The spring unit of an arm support is exchanged when a user's arm is too light for it, by a carer without tools. This pin hinges the unit's lower end to a steel lug.

- Lug: 8 mm thick with a 4.1 mm cross hole, split by a central slot 2.5 mm wide.
- In the slot sits the unit's eye, 2 mm thick with a 4.2 mm hole. It rocks a few degrees at every lift.
- A round knurled nut, M4 and 6 mm long, closes the far side.
- Load: 145 N of pull in use, and 330 N of push when an empty cradle flies up.
- A sleeve 17.5 mm across begins 6.5 mm from the pin's centre, in line with the eye.
- Indoors, wiped daily. 200 a year.

Strength is not the problem. At 330 N the 4 mm shank sees 13 MPa in double shear and about 56 MPa in bending across the slot. Fingers and wiping decide the rest.

I turn the pin from 303 stainless in one piece with its head. The head is knurled, 6 mm long and 9.5 mm across. That is enough to grip, and its edge stays 1.75 mm clear of the sleeve. Its outer rim is rounded by 1.5 mm for the hand.

The shank is 13.5 mm long: through the lug, then almost through the nut, so no thread end sticks out. The M4 thread starts 1 mm inside the far face of the lug, so the nut can run up tight. The eye and most of the lug bear on plain shank. A 0.5 mm chamfer helps the pin through the three holes.

Finger tightness alone would not hold the nut. The rocking eye can work it loose, and the pin could then slide out and let go of the loaded spring unit. So the thread has a nylon patch, 3 mm long and starting 1.5 mm beyond the lug's far face, light enough to be turned by hand. The patch must stand no higher than the thread's crests, or it will catch in the lug's 4.1 mm holes. Each exchange wears the patch a little, so a pin on which the nut spins freely is replaced. The model shows the thread as plain shank, and a comment gives its place and the patch's.

CAD program (build123d, mm):

```python
"""Lug pin."""

from build123d import *

EDGE = 0.5  # chamfer on handled edges
LUG_T = 8
ANCHOR_PIN_D, ANCHOR_HEAD, ANCHOR_HEAD_L, ANCHOR_ROUND = 4, 9.5, 6, 1.5  # knurled heads: the spring is changed by hand
UP, DOWN = (Align.CENTER, Align.CENTER, Align.MIN), (Align.CENTER, Align.CENTER, Align.MAX)
grip = LUG_T

with BuildPart() as pin:
    Cylinder(ANCHOR_HEAD / 2, ANCHOR_HEAD_L, align=UP)  # knurled
    fillet(pin.faces().sort_by(Axis.Z)[-1].edges(), ANCHOR_ROUND)
    Cylinder(ANCHOR_PIN_D / 2, grip + ANCHOR_HEAD_L - EDGE, align=DOWN)  # M4 from z = -7 to its end, with a nylon patch from -9.5 to -12.5
    chamfer(pin.faces().sort_by(Axis.Z)[0].edges(), EDGE)

result = pin.part
```
